In a robot arm's lower link, a servo at the far end turns a leadscrew near the shoulder. This part joins them. Positions run from the shoulder's pivot along the link.

- Leadscrew: a 4.98 mm spigot from 108 to 126 mm, with a 2 mm cross hole at 121 mm. A nut ends at 105.6 mm.
- Servo hub: a 4.98 mm spigot from 323 mm to its flange at 333 mm, whose screw heads reach down to 331 mm. Cross hole 2 mm, at 326 mm.
- It turns in a 10 mm passage.
- Torque up to 2.3 N m, both ways.
- The servo must come out sideways without taking the link apart, once both cross pins are driven out.
- One a year.

The servo can leave only if this link gets out of its way, so I let it slide along the leadscrew. It is 216.5 mm long, from 114 to 330.5 mm. Pushed back 8 mm, its far end stands at 322.5 mm, just off the hub's spigot, and its near end at 106 mm, just short of the nut. Both ends are reamed to 5 mm for 22 mm, deep enough for the leadscrew's spigot in that position.

A drawn 6061 tube, 8 mm outside with a 1.6 mm wall, leaves 1 mm all round in the passage. It is sawn, reamed, cross-drilled and painted.

The pins' bearing on the wall decides the thickness. At 2.3 N m each wall takes 2,300 / 6.5 = 354 N on 2 × 1.5 mm, or 118 MPa, under half of what the alloy yields at. A thinner wall would save almost no mass and give the pin holes a chance to wear oval.

The model, in CadQuery:

```python
"""Shoulder tube."""

import cadquery as cq

SCREW_PIN = 121
TUBE_X, TUBE_D, TUBE_WALL, TUBE_BORE = 114, 8, 1.6, 5  # its ends are reamed to that bore
TUBE_SLIDE = 8
HUB_PIN, HUB_CLEAR = 10, 5.5  # from a servo's horn to its hub's pin, and past the screw heads
SHOULDER_HORN_X = 336


def drive_tube(horn):
    pins = (
        cq.Workplane("YZ")
        .pushPoints([(0, z) for z in (SCREW_PIN, horn - HUB_PIN)])
        .circle(2 / 2)
        .extrude(5, both=True)
    )
    return (
        cq.Workplane("XY", origin=(0, 0, TUBE_X))
        .circle(TUBE_D / 2)
        .circle(TUBE_D / 2 - TUBE_WALL)
        .extrude(horn - HUB_CLEAR - TUBE_X)
        .faces("<Z").workplane(origin=(0, 0, 0)).hole(TUBE_BORE, 14 + TUBE_SLIDE)
        .faces(">Z").workplane(origin=(0, 0, 0)).hole(TUBE_BORE, 14 + TUBE_SLIDE)
        .cut(pins)
    )


def make_shoulder_tube():
    return drive_tube(SHOULDER_HORN_X)


result = make_shoulder_tube()
```
